- Covers one end of a thin steel cross handle, so that a fitter can pull and turn it with bare fingers.
- The handle is a slotted spring pin, 2.5 mm across and 35 long, pressed through the middle of a drum lock on a spring balancer.
- Datum: the lock's axis. The handle's end is at 17.5; the round boss in which it lies reaches out to 9.
- In its released position the handle passes over a flat housing face 4.25 mm from the handle's own centre line. The cap must not touch it.
- Pull: up to 13 N on the whole handle (lock spring, 0.83 N/mm × 15.3 mm), square to it.
- It must stay on by itself and go on by hand.
- Dry hall, 5 to 40 °C, dust and oil mist.
- Two per balancer: 40,000 a year.

Bare, the handle would press a 2.5 mm steel pin with a cut end into the fingers. A soft cap 5.5 across more than doubles the width that they pull on. Its radius of 2.75 leaves 1.5 to the housing face.

I mould it in TPE, because the cap holds by its own stretch. The bore is 2.2 on a 2.5 pin, so it is stretched by at least 0.3 / 2.2 = 14%. That grips without glue, and the fitter's pull runs across the pin and not along it. The TPE must be an oil-resistant grade, such as a TPE-V: the common styrene-based ones swell and soften in oil mist, and the cap could then work loose.

The bore is 5 deep. The cap therefore starts at 12.5 from the lock's axis and stays 3.5 clear of the boss, so it does not catch when the handle drops into its slot. The closed end is 2 thick and covers the pin's cut edge; outside it is rounded by 2.

The outside narrows by 0.15 a side toward the closed end and lets go of the mould easily. A plain round shape also means that it can be pushed on in any position.

The part in FreeCAD (millimetres):

```python
"""Handle cap. z = 0 is its open end, 12.5 from the lock's axis; z runs outward along the handle."""

import math

import FreeCAD as App
import Part
from FreeCAD import Vector

HANDLE_D = 2.5
CAP_D, CAP_L, CAP_GRIP, CAP_SQUEEZE = 5.5, 7, 5, 0.3
ROUND_R = 2

bore_r = (HANDLE_D - CAP_SQUEEZE) / 2

# The rounded corner between the tapered side and the top
rim = Vector(CAP_D / 2, 0, 0)
corner = Vector(CAP_D / 2 - 0.15, 0, CAP_L)
down = (rim - corner).normalize()
setback = ROUND_R / math.tan(down.getAngle(Vector(-1, 0, 0)) / 2)
centre = corner + Vector(-setback, 0, -ROUND_R)
arc_start = corner + down * setback
arc_mid = centre + (corner - centre).normalize() * ROUND_R
arc_end = corner + Vector(-setback, 0, 0)

# Half section in the XZ plane, turned about Z
side = Part.makeLine(rim, arc_start)
rounding = Part.Arc(arc_start, arc_mid, arc_end).toShape()
rest = Part.makePolygon([
    arc_end,
    Vector(0, 0, CAP_L),
    Vector(0, 0, CAP_GRIP),
    Vector(bore_r, 0, CAP_GRIP),
    Vector(bore_r, 0, 0),
    rim,
])
section = Part.Face(Part.Wire([side, rounding] + rest.Edges))
body = section.revolve(Vector(0, 0, 0), Vector(0, 0, 1), 360)

result = Part.makeSolid(body.Shells[0])
Part.show(result)
```
